Each pump motor has two identical coils, so we need 40,000 of these formers a year. The former carries the winding, insulates it from the iron and holds its solder pins.

Datum: centre of the iron leg's section; z along the leg, in mm.

- Leg: 8 (x) x 16 (y), straight for 30 mm from the bridge that joins it to the second leg. The bridge has the same 16 mm in y.
- The second leg's centre is 21 away in x, with an equal coil on it.
- Winding: 3,000 turns of 0.16 mm wire, about 0.18 over its enamel, on 115 V.
- Three 1 mm pins, 8 long, parallel to z at the bridge end: x -3, 3 and 8, all at y 12. The wire's start and finish go to the first two; on one of the two coils, the third takes a supply core.
- Housing: 41 mm high inside, with 12 mm free behind the bridge's front face.

The coil runs warm, is soldered by hand and is then cast in resin.

Soldering heat and mains voltage point to a flame-retardant, glass-filled plastic: PBT-GF30 V0, injection moulded.

The opening is 8.4 x 16.4 mm at its middle and widens toward both ends for draft, so the tube's wall is 0.9 to 1.05 mm. Cheeks 1.2 mm thick stand 27 mm apart over their outer faces and leave 24.6 mm for wire. In 23 layers, 3,000 turns need 131 a layer, or 23.6 mm. They build up 4.1 mm of the 4.5 available. The cheeks are 20.5 mm wide, so neighbouring coils clear each other by 0.5 mm.

A pad 2 mm thick on the rear cheek holds the pins 2.5 mm deep. It starts at y 9.75 and so passes beside the bridge. The holes are blind, with at least 0.6 mm of plastic between pins and winding.

A 1 mm slot through cheek and pad leads the wire's start straight out from the tube. Otherwise it would cross every layer above it.

The model, in CadQuery:

```python
"""Bobbin."""

import math

import cadquery as cq

FINE_DRAFT = 0.5
SLIP = 0.4
LEG_W = 8
STACK = 16
BOBBIN_L, BOBBIN_CHEEK, BOBBIN_WALL, COIL_BUILD = 27, 1.2, 1.25, 4.5
PAD_W, PAD_T, WIRE_SLOT = 4.5, 2, 1  # the terminal pad on a bobbin's rear cheek
PIN_D, PIN_L, PIN_SEAT, PIN_Y = 1, 8, 2.5, 12
PIN_X = {"start": -3, "finish": 3, "tie": 8}  # the winding's two ends, and a tie pin on which the live core meets the fuse
TUBE = (LEG_W + 2 * BOBBIN_WALL, STACK + 2 * BOBBIN_WALL)
COIL = (TUBE[0] + 2 * COIL_BUILD, TUBE[1] + 2 * COIL_BUILD)
CHEEK = (COIL[0] + 1, COIL[1] + 1)
PAD_Z = -BOBBIN_L / 2 - PAD_T
PINS = [(x, PIN_Y) for x in PIN_X.values()]

# one half, drafted away from the parting plane, then mirrored
tube = (
    cq.Workplane("YZ")
    .rect(TUBE[1], BOBBIN_L - BOBBIN_CHEEK)
    .extrude(TUBE[0] / 2, taper=FINE_DRAFT)
)
cheeks = (
    cq.Workplane("YZ")
    .rarray(1, BOBBIN_L - BOBBIN_CHEEK, 1, 2)
    .rect(CHEEK[1], BOBBIN_CHEEK)
    .extrude(CHEEK[0] / 2, taper=FINE_DRAFT)
)
pad = (  # terminal pad
    cq.Workplane("YZ")
    .moveTo(PIN_Y - PAD_W / 2, PAD_Z)
    .rect(PAD_W, PAD_T + BOBBIN_CHEEK / 2, centered=False)
    .extrude(CHEEK[0] / 2, taper=FINE_DRAFT)
)
bobbin = tube.union(cheeks).union(pad).mirror("YZ", union=True)

pins = (
    cq.Workplane("XY", origin=(0, 0, PAD_Z + PIN_SEAT))
    .pushPoints(PINS)
    .circle(PIN_D / 2)
    .extrude(-PIN_L)
)
# the slot keeps the start of the wire outside the winding
slot = cq.Workplane(
    "XY", origin=(0, TUBE[1] / 2, BOBBIN_CHEEK - BOBBIN_L / 2 - BOBBIN_L)
).box(WIRE_SLOT, CHEEK[1], BOBBIN_L, centered=(True, False, False))

# the bore is narrowest in the middle and widens to both mouths
flare = BOBBIN_L * math.tan(math.radians(FINE_DRAFT))
bore = (
    cq.Workplane("XY", origin=(0, 0, -BOBBIN_L / 2))
    .rect(LEG_W + SLIP + flare, STACK + SLIP + flare)
    .extrude(BOBBIN_L / 2, taper=FINE_DRAFT)
    .mirror("XY", union=True)
)

result = bobbin.cut(pins).cut(slot).cut(bore)
```
